A hydraulic tank needs a bottom that also holds it to the machine's cast deck. Full, the tank weighs about 55 kg, and a breaker shakes the deck all day.

Datum is the tank's front inner corner, x to the rear and y outward. The tank's walls stand on a rectangle of 475 × 209 mm. The deck has M10 threads at (-20, 24), (-20, 119), (265, -31) and (445, -31). Its milled face ends at y = 144; beyond that the casting lies 11 mm lower. On the outer side a hood frame leaves no room for a spanner. A drain fitting with a 40 mm spigot goes down through the casting at (195, 169).

We need 150 a year.

The threads lie outside the tank's walls on two sides only, so the floor grows lugs there and stays flush on the outer side. It runs 36 mm past the front wall, with the outer corner cut off. Along the rear half of the inner side it runs 50 mm out. All four bolts can then be reached from above, and they clamp on the milled face.

I take 6 mm S355. It is stiff enough for the lugs and for the part that overhangs the lower casting, and it gives the thin walls a firm base to be welded to. Along the rest of the inner side and at the rear it stands 5 mm proud of the walls, which leaves a ledge for the weld.

Laser cutting makes the outline, four 11 mm bolt holes and the 40.3 mm drain hole in one go.

The model, in CadQuery:

```python
"""Tank floor. x and y count from the axis on which the robot's body slews: the brief's datum, the tank's front inner corner, lies at (-285, 136)."""

import cadquery as cq

CLEAR = {3: 3.4, 4: 4.5, 6: 6.6, 8: 9, 10: 11, 12: 13.5, 16: 17.5, 20: 22}
TANK_X = (-285, 190)
TANK_Y = (136, 345)
TANK_FLOOR = 6
TANK_BOLTS = [(-305, 160), (-305, 255), (-20, 105), (160, 105)]
DRAIN_AT = (-90, 305)

(front, rear), (inner, outer) = TANK_X, TANK_Y
outline = [
    (front - 36, inner - 5),
    (-45, inner - 5),
    (-45, 86),
    (rear + 5, 86),
    (rear + 5, outer),
    (front - 5, outer),
    (front - 36, outer - 50),
]

result = (
    cq.Workplane("XY")
    .polyline(outline)
    .close()
    .extrude(TANK_FLOOR / 2, both=True)
    .edges("|Z and (not >Y)")
    .fillet(8)
    .faces(">Z")
    .workplane(origin=(0, 0, 0))
    .pushPoints(TANK_BOLTS)
    .hole(CLEAR[10])
    .pushPoints([DRAIN_AT])
    .hole(40.3)
)
```
